This post joins a gait trainer's thigh lever to the knee cuff. A parallel rod keeps it upright through the step. The origin is its pivot on the lever; x runs toward the hip, y away from the table.

- At (0, 0), a shoulder screw with an M12 thread 10 long.
- At (-55, -45), the rod's shoulder screw, M8.
- The cuff's fork is 40 wide, with its underside at y = 82. It slides by hand from x = 2 to 122, and an M8 knob clamps it 24 below that underside.
- The cuff's middle is at y = 179. There it is pushed with 390 N along y, either way, and with up to 200 N sideways.
- The lever and the rod turn against the post's faces.
- Wiped daily. We need 300 a year.

All the points lie in one plane, so the post is a flat plate, laser-cut, 10 thick to suit the M12 thread. With so short a thread under a reversing load I take S355, not S235.

The head is 160 long: 120 of travel and the fork's own 40. The fork stands on its straight upper edge. When the drive lifts the knee, the push goes through that edge and not through the knob's friction. A slot of 8.4, 24 below the edge, passes the M8 stud, and its ends stop the travel.

Below the head the plate narrows to a neck of about 38. A sideways 200 N bends it across its thickness: 200 × 153 on 38 x 10 is about 48 MPa. The 390 N at the far end of the travel gives about 20 MPa in the plate's own plane. Hollow radii of 30 and 14 lead into the neck.

Both threads are tapped in a jig, and zinc protects them, where paint would clog them.

CAD program (CadQuery, mm):

```python
"""Cuff post."""

import math
import cadquery as cq

STEP = 12
CUFF_REACH = 120
PLATE = 10
HIP_AT = (548, 24)
THIGH_L = 360
GUIDE_OFFSET = (-55, -45)  # the guide rod lies parallel to the lever, this far off
PIN_THREAD = 8
POST_THREAD = 12
CUFF_AT = (198, 278)
FORK_WIDTH = 40
FORK_DEPTH = 97
FORK_LUG_H = 38
KNOB_DROP = 24
KNOB_SLOT = 8.4


def turned(point, angle):
    c, s = math.cos(math.radians(angle)), math.sin(math.radians(angle))
    return point[0] * c - point[1] * s, point[0] * s + point[1] * c


def plus(a, b):
    return a[0] + b[0], a[1] + b[1]


def minus(a, b):
    return a[0] - b[0], a[1] - b[1]


def heading(a, b):
    return math.degrees(math.atan2(b[1] - a[1], b[0] - a[0]))


def lobed(circles):
    """An outline drawn taut round circles (x, y, r), anticlockwise; r is 0 at a corner and negative in a hollow."""
    pairs = list(zip(circles, circles[1:] + circles[:1]))
    normals = [heading(a, b) - math.degrees(math.acos((a[2] - b[2]) / math.dist(a[:2], b[:2]))) for a, b in pairs]
    rim = lambda circle, angle: plus(circle, turned((circle[2], 0), angle))
    outline = cq.Workplane("XY").moveTo(*rim(circles[0], normals[0]))
    for (a, b), enter, leave in zip(pairs, normals, normals[1:] + normals[:1]):
        outline = outline.lineTo(*rim(b, enter))
        if b[2]:
            sweep_angle = (leave - enter) % 360 if b[2] > 0 else -((enter - leave) % 360)
            outline = outline.threePointArc(rim(b, enter + sweep_angle / 2), rim(b, leave))
    return outline.close()


THIGH_TIP = turned((-THIGH_L, 0), -STEP)  # from the lever's pivot
POST_AT = plus(HIP_AT, THIGH_TIP)


def make_cuff_post():
    """The fork stands on the upper edge of its long head."""
    first, top = minus((CUFF_AT[0], CUFF_AT[1] - FORK_DEPTH), POST_AT)
    last, half, slot, rim = first + CUFF_REACH, FORK_WIDTH / 2, top - KNOB_DROP, FORK_LUG_H - KNOB_DROP
    return (
        lobed([(*GUIDE_OFFSET, 13), (0, 0, 18), (34, slot - rim - 14, -14), (last, slot, rim), (last + half - 6, top - 6, 6),
               (first - half + 6, top - 6, 6), (-48, 22, -30)])
        .pushPoints([(0, 0)]).circle(POST_THREAD / 2)
        .pushPoints([GUIDE_OFFSET]).circle(PIN_THREAD / 2)
        .pushPoints([((first + last) / 2, slot)]).slot2D(CUFF_REACH + KNOB_SLOT, KNOB_SLOT)
        .extrude(PLATE)
    )


result = make_cuff_post()
```
